- Corner upright of a drone's battery bay; the bay's door hangs on it.
- Floor and ceiling are carbon plates, 3 and 2.5 mm thick, 169 mm apart. Each has a 3.2 mm hole for an M3 x 8 screw; the vertical line through both holes is the datum.
- The door's outer face lies 6 mm in front of this line, and its edge 4.5 mm to the right.
- A side wall begins 4.25 mm behind the line.
- Two flat butt hinges lie on door and upright alike. Their 2.7 mm holes are on the line, at heights of 43, 63, 107 and 127 mm; M2.5 x 6 screws fit them.
- In a hard landing the floor may pull it down with 260 N.
- 150 a year.

The hinges need a flat face level with the door, so a rectangular bar serves better than a round one. I saw it from aluminium 6061-T6, 8 x 10 mm in section and 169 mm long, then drill, tap and anodise it.

The bar reaches 6 mm in front of the screw line, flush with the door's face, so each hinge lies flat across both. Behind the line it reaches 4 mm, 0.25 mm short of the side wall. To the right it also reaches 4 mm and leaves the door's edge a 0.5 mm gap.

Each end has an M3 thread 7 mm deep, of which the screw uses 5 mm at the floor and 5.5 mm at the ceiling; 260 N is little for it. Four M2.5 threads go right through from the front at the hinges' heights. Through holes are easier to tap than blind ones, and they don't meet the end threads.

The model, in build123d:

```python
"""Hinge post."""

import math
from build123d import *

ARM_Z = 636
HUB_GAP = 52
PLATE_T = 2.5
LOWER_Z = ARM_Z - HUB_GAP / 2 - PLATE_T
POST_THREAD = 7
POST_DRILL = 10
M3 = 3
M3_CORE = 2.5
TRAY_Z = 435.5
TRAY_T = 3
BAY_H = LOWER_Z - TRAY_Z - TRAY_T
DOOR_POST_W = 8
DOOR_T = 2
DOOR_FITTING_ZS = (53, 117)
HINGE_HOLE_Y = 10
M25 = 2.5
ABOVE = (Align.CENTER, Align.CENTER, Align.MIN)
SIDES = (1, -1)


def facing(origin, normal):
    """A plane whose holes run into the piece, against the normal."""
    return Plane(origin=origin, z_dir=normal)


HINGE_HOLE_ZS = [z + s * HINGE_HOLE_Y for z in DOOR_FITTING_ZS for s in SIDES]


def blind_thread(thread, drill):
    """What a tapped M3 hole takes away below z = 0: the thread, the rest of the core hole and the drill's point."""
    point = M3_CORE / 2 / math.tan(math.radians(59))
    with BuildPart() as hole:
        with BuildSketch(Plane.XZ):
            Polygon((0, 0), (0, -drill - point), (M3_CORE / 2, -drill), (M3_CORE / 2, -thread), (M3 / 2, -thread), (M3 / 2, 0), align=None)
        revolve(axis=Axis.Z)
    return hole.part


proud = DOOR_T
thread = M25
heights = HINGE_HOLE_ZS

hole = blind_thread(POST_THREAD, POST_DRILL)
with BuildPart() as post:
    with Locations((0, -proud / 2, 0)):
        Box(DOOR_POST_W, DOOR_POST_W + proud, BAY_H, align=ABOVE)
    with Locations(facing((0, 0, BAY_H), (0, 0, 1)), facing((0, 0, 0), (0, 0, -1))):
        add(hole, mode=Mode.SUBTRACT)
    with Locations(*[facing((0, 0, z), (0, -1, 0)) for z in heights]):
        Hole(thread / 2)

result = post.part
```
